At each end of a row of four AA cells in a toy, a contact joins the last cell to a lead; the toy has two, so 120,000 are needed a year. Measured from a 1.9 mm plastic peg on the bay's floor, whose tip will be melted over the contact, the end wall is 8.5 mm away, the cell's axis 9 mm up, and a 2.4 mm hole for the lead's end 5.5 mm away on the side opposite the wall. One contact meets a plus pip of 5.1 mm between two ribs 6.4 mm apart, the other carries a soldered coil spring of 5.8 mm; the cell pushes with up to 8 N, and the current reaches 3.5 A.

The contact must conduct, take solder and be bent without cracking, so I stamp it from phosphor bronze strip, 0.25 mm thick, and nickel-plate it. It is an L: a foot on the bay's floor and a tab against the end wall. The wall takes the cell's push, so the strip needn't be a spring itself.

The tab is 6 mm wide. That covers the 5.8 mm spring and passes between the ribs with 0.2 mm each side. It rises 12.5 mm, just past the top of the spring at 9 + 2.9 = 11.9 mm. The bend has an inner radius of 0.8 mm, three times the thickness.

The foot has a 2 mm hole for the peg and another 5.5 mm away for the lead, and ends 2 mm beyond that. From lead to cell the current runs about 23 mm through 1.5 mm², some 1.7 mΩ, so 3.5 A loses only 6 mV.

CAD program (CadQuery, mm):

```python
"""End contact."""

import cadquery as cq

BOX_H = 28
CONTACT_T = 0.25
CONTACT_W = 6
CONTACT_R = 0.8
CONTACT_PEG = 19.5
CONTACT_H = 12.5
CONTACT_FACE = BOX_H - 0.05 - CONTACT_T  # each tab stands against the bay's wall
CONTACT_TAG = 7.5
CONTACT_HOLE = 2
LEAD_OFFSET = 5.5

face, t = CONTACT_FACE - CONTACT_PEG, CONTACT_T

result = (
    cq.Workplane("YZ")
    .moveTo(-CONTACT_TAG, 0)
    .lineTo(face - CONTACT_R, 0)
    .tangentArcPoint((face + t, CONTACT_R + t), relative=False)
    .lineTo(face + t, CONTACT_H)
    .lineTo(face, CONTACT_H)
    .lineTo(face, CONTACT_R + t)
    .tangentArcPoint((face - CONTACT_R, t), relative=False)
    .lineTo(-CONTACT_TAG, t)
    .close()
    .extrude(CONTACT_W / 2, both=True)
    .copyWorkplane(cq.Workplane("XY", origin=(0, 0, t)))
    .pushPoints([(0, 0), (0, -LEAD_OFFSET)])
    .hole(CONTACT_HOLE, t)
)
```
